A wheel gearmotor has to be held on the plastic wall of a robot's wheel well. Design the piece between them. The datum is the drive axis, y up, seen from outside.

The gearmotor has a boss 12 mm across on the drive axis. Its 37 mm gearbox is centred 7 mm above, with six M3 threads, only 3 mm deep, on a 31 mm circle, the first at 30 degrees. The wall has a hole of 18.7 mm radius round the gearbox, and four screw holes for 2.9 mm screws at x = ±23, y = -7 and 25. Its flat pad is 56 mm wide and reaches from y = -18 to 35. A bearing housing lies on the outer face and shares those four screws.

Motor torque peaks at 1.2 N m, reversing. The motor weighs 0.18 kg. One design must serve left and right wheels, 20,000 pieces a year.

A flat sheet does this, and steel does not creep under the motor's screws as a plastic wall would. DC01, 2.5 mm thick, lets an M3 x 5 screw reach 2.5 mm into threads 3 mm deep.

At this volume one compound die pierces and blanks it in a single stroke, so bore and holes keep their places to each other. Tumbling takes off the burr, and zinc protects the edges.

The 12.05 mm bore centres the motor on its boss. Four of the six threads are used, with 3.4 mm holes placed evenly about the vertical, so the same plate fits both wheels. Four more holes meet the wall's screws. They lie 28 mm from the pattern's middle, so the peak torque puts 1200 / (4 x 28) = 11 N on each.

The outline is 58 x 46 mm with 5 mm corners. It leaves at least 4.3 mm of metal outside every hole.

The model, in FreeCAD:

```python
"""Motor plate."""

import math

import FreeCAD as App
import Part
from FreeCAD import Vector

CLEAR_R = 1.7
MOTOR_OFFSET = 7
MOTOR_RING = 31
PLATE_T, PLATE_W, PLATE_H, PLATE_UP = 2.5, 56, 46, 9
CARRIER_X = 23
CARRIER_SCREW_YS = (-7, 25)


def polar(r, degrees):
    return r * math.cos(math.radians(degrees)), r * math.sin(math.radians(degrees))


PLATE_SCREWS = [(s * CARRIER_X, y) for y in CARRIER_SCREW_YS for s in (1, -1)]
MOTOR_HOLES = [(x, MOTOR_OFFSET + y) for x, y in (polar(MOTOR_RING / 2, a) for a in (30, 150, 210, 330))]
PLATE_SPAN = PLATE_W + 2
PLATE_CORNER = 5
PLATE_BORE = 12.05

# Carries a wheel's gearmotor
plate = Part.makeBox(PLATE_SPAN, PLATE_H, PLATE_T, Vector(-PLATE_SPAN / 2, PLATE_UP - PLATE_H / 2, 0))
corners = [e for e in plate.Edges if e.BoundBox.ZLength > PLATE_T / 2]
plate = plate.makeFillet(PLATE_CORNER, corners)

holes = [Part.makeCylinder(PLATE_BORE / 2, PLATE_T + 2, Vector(0, 0, -1))]  # pilot of the gearmotor
for x, y in MOTOR_HOLES + PLATE_SCREWS:
    holes.append(Part.makeCylinder(CLEAR_R, PLATE_T + 2, Vector(x, y, -1)))
plate = plate.cut(holes)

result = plate
Part.show(result)
```
